This piece turns the port water jet of a small submarine to steer it left and right.

- Datum: the crossing of the upright yaw axis and the level pitch axis; aft is the way the water leaves.
- The jet comes from a fixed spout, 17 mm bore and 19.4 mm outside, that ends 2 mm aft of the datum.
- A ring round the piece is 32 mm wide and 30 mm high inside, 38 mm wide outside and 6 mm deep. Pins of 2.3 mm reach in from its top and bottom, to 12.7 mm from the datum.
- The piece yaws 25 degrees each way in the ring, and the ring pitches 20 degrees each way about the spout.
- A tie rod's ball, 5 mm high with an M2 screw, sits 29 mm inboard and 6 mm aft, level with the datum. The ring's pivot reaches 23.5 mm inboard.
- A knock against a wall pushes it forward with 210 N.
- Pool water; 60 a year.

A thin-walled duct with an arm that bends round a ring is awkward to machine, so I print it in resin.

The mouth is 25.2 mm wide, so it can swing about the 19.4 mm spout. It narrows over 12 mm to a 20 mm bore, which passes the 17 mm jet with 1.5 mm to spare all round. The wall is 1.4 mm, with a 25 mm lip, 6 mm long, at the end that meets the pool wall.

Two 6 mm ears end 0.3 mm inside the ring. Their 2.5 mm holes run on the pins for 2 mm, so half of the 210 N gives 105 / (2.3 x 2) = 23 MPa in bearing.

The horn is 5 mm thick. It leaves the duct behind the ring and comes forward again outside the pivot to reach the ball. A bonded M2 insert stands in a shallow dip, so the ball's socket can tilt.

The part in build123d (millimetres):

```python
"""Port nozzle."""

from functools import cache
from build123d import *

SIDES = (-1, 1)  # lower ear, upper ear
EXIT_D = 20
BOND = 0.05
PRINT_RUN = 0.2
GIMBAL = (38, 36)
GIMBAL_WALL = 3
GIMBAL_W = 6
YAW_PIN = (2.3, 2.3)
END_FLOAT = 0.3
NOZZLE_LENGTH, NOZZLE_MOUTH, NOZZLE_LIP, NOZZLE_WALL = 20, 25.2, (25, 6), 1.4
HORN_BALL, HORN_T, HORN_DIP = (29, 6), 5, 0.7  # ball inboard and aft of the yaw axis; its insert stands proud of a dip, so that the socket can tilt
BALL_H = 5
BASE = (Align.CENTER, Align.CENTER, Align.MIN)
X, Y, Z = Vector(1, 0, 0), Vector(0, 1, 0), Vector(0, 0, 1)


def facing(origin, z_dir, x_dir=None):
    """A place at origin with the piece's z along z_dir."""
    return Plane(origin, x_dir=x_dir or (Y if abs(z_dir.X) > 0.9 else X), z_dir=z_dir).location


NOZZLE_EAR = GIMBAL[1] / 2 - GIMBAL_WALL - END_FLOAT  # top of the ears that turn on the yaw pins


@cache
def make_starboard_nozzle():
    """Origin: the crossing of the pitch and yaw axes."""
    mouth, bore, lip, end = NOZZLE_MOUTH / 2, EXIT_D / 2, NOZZLE_LIP[0] / 2, -NOZZLE_LENGTH
    bx, by = HORN_BALL
    with BuildPart() as nozzle:
        with BuildSketch():
            Polygon((mouth, 0), (bore, -12), (bore, end), (lip - 1, end), (lip, end + 1), (lip, end + NOZZLE_LIP[1] - 1), (bore + NOZZLE_WALL, end + NOZZLE_LIP[1]),
                    (bore + NOZZLE_WALL, -12), (mouth + NOZZLE_WALL, 0), align=None)
        revolve(axis=Axis.Y)
        with Locations(*[facing((0, 0, k * (mouth + 0.1)), Z * k) for k in SIDES]):
            Cylinder(GIMBAL_W / 2, NOZZLE_EAR - mouth - 0.1, align=BASE)
        # The horn reaches round the ring, so that its ball lies near the pitch axis
        with BuildSketch(Plane.XY.offset(-BALL_H / 2)):
            Polygon((-8, -14.5), (-8, -18.8), (-21, -18.8), (-bx - 2.1, -by - 1.5), (-bx + 2.1, -by + 1.5), (-19.5, -14.5), align=None)
            with Locations((-bx, -by)):
                Circle(2.7)
        extrude(amount=-HORN_T)
        with Locations((-bx, -by, -BALL_H / 2)):
            Hole(5, HORN_DIP)
            CounterBoreHole(1.1, (3 + BOND) / 2, 3)  # M2 insert
        Cylinder(bore, 2 * NOZZLE_LENGTH, rotation=(90, 0, 0), mode=Mode.SUBTRACT)
        Cylinder((YAW_PIN[0] + PRINT_RUN) / 2, 40, mode=Mode.SUBTRACT)
    return nozzle.part


piece = make_starboard_nozzle()

result = mirror(piece, Plane.YZ)
```
